Propeller for a robot's right-hand thruster: 5 N at 7,500 rpm from 0.03 N m, turning anticlockwise seen from behind. The left side turns the other way.

Datum: the motor's mounting face, z aft. The motor is an outrunner; its bell, 23 mm across, spins and ends at z 19. In its end are six windows, 3.4 mm square, on R 7. Cooling water leaves through them and must not be shut in. A 5 mm threaded shaft stands 13 mm out of the bell and takes an M5 lock nut, 6.2 mm high.

The duct's bore is R 18.5. Fixed vanes end at z 8.5 ahead of the blades and start again at z 19.5 behind them; the rear ones reach in to R 13.5. Chlorinated water. 150 a year.

The vanes leave 11 mm of length for the blades, and the bell fills the middle of it. So the hub reaches forward over the bell as a 1 mm skirt, R 12.7 outside with 0.2 mm of air inside, and three blades stand on it from z 10.5 to 18.

They reach R 17.8, 0.7 mm short of the duct. Through the annulus of 570 mm², 5 N needs √(5 / 0.57) = 3 m/s. A pitch of 30 mm at 125 turns a second makes 3.75 m/s, which leaves room for slip. The helix is left-handed to suit the rotation.

A 5 mm web sits on the bell under the lock nut. Two pegs enter two of the windows and carry the torque, about 2 N each; holes behind the other four let the cooling water out. Nylon powder printing makes skirt, pegs and twisted blades in one piece without a tool.

CAD program (CadQuery, mm):

```python
"""Right propeller."""

from math import cos, radians, sin
import cadquery as cq

MOTOR_H = 19
MOTOR_SHAFT_D = 5
PROP_R, PROP_PITCH, PROP_BLADES, PROP_HUB_L, BLADE_L, BLADE_ARC, BLADE_TRIM, PROP_WEB, MOTOR_WINDOW_R = 17.8, 30, 3, 8.5, 7.5, 18, 7, 5, 7
SKIRT_R, SKIRT_T, SKIRT_Z, BLADE_Z = 12.7, 1, 9.5, 10.5  # the hub reaches over the motor's bell


def polar(radius, angle):
    return radius * cos(radians(angle)), radius * sin(radians(angle))


def make_left_propeller():
    """Its hub stands on the motor's bell, and two pegs enter the bell's windows. The water that cools the motor leaves by the other four."""
    web, top, inside = MOTOR_H + PROP_WEB, MOTOR_H + PROP_HUB_L, SKIRT_R - SKIRT_T
    propeller = (
        cq.Workplane("XZ")
        .polyline([(inside, MOTOR_H), (inside, SKIRT_Z), (SKIRT_R, SKIRT_Z), (SKIRT_R, top), (SKIRT_R - 3, top + 3), (7, top + 3), (7, web),
                   (MOTOR_SHAFT_D / 2 + 0.15, web), (MOTOR_SHAFT_D / 2 + 0.15, MOTOR_H)])
        .close()
        .revolve(360, (0, 0), (0, 1))
    )
    pegs = cq.Workplane("XY", origin=(0, 0, MOTOR_H)).polarArray(MOTOR_WINDOW_R, 30, 360, 2).circle(1.5).extrude(-2)
    propeller = propeller.union(pegs)
    for start in (90, 270):
        holes = cq.Workplane("XY").polarArray(MOTOR_WINDOW_R, start, 60, 2).circle(1.6).extrude(top + 4)
        propeller = propeller.cut(holes)

    root_r = SKIRT_R - 0.6
    twist = 360 * BLADE_L / PROP_PITCH
    blade = (
        cq.Workplane("XY", origin=(0, 0, BLADE_Z))
        .moveTo(PROP_R, 0)
        .threePointArc(polar(PROP_R, BLADE_ARC / 2), polar(PROP_R, BLADE_ARC))
        .lineTo(*polar(root_r, BLADE_ARC))
        .threePointArc(polar(root_r, BLADE_ARC / 2), (root_r, 0))
        .close()
        .twistExtrude(BLADE_L, twist)
    )
    # blunt edges
    sector = (
        cq.Workplane("XY")
        .cylinder(top, PROP_R + 1, angle=twist + BLADE_ARC - 2 * BLADE_TRIM, centered=(True, True, False))
        .rotate((0, 0, 0), (0, 0, 1), BLADE_TRIM)
    )
    blade = blade.intersect(sector)
    for i in range(PROP_BLADES):
        propeller = propeller.union(blade.rotate((0, 0, 0), (0, 0, 1), 10 + i * 360 / PROP_BLADES))
    return propeller


result = make_left_propeller().mirror("XZ")
```
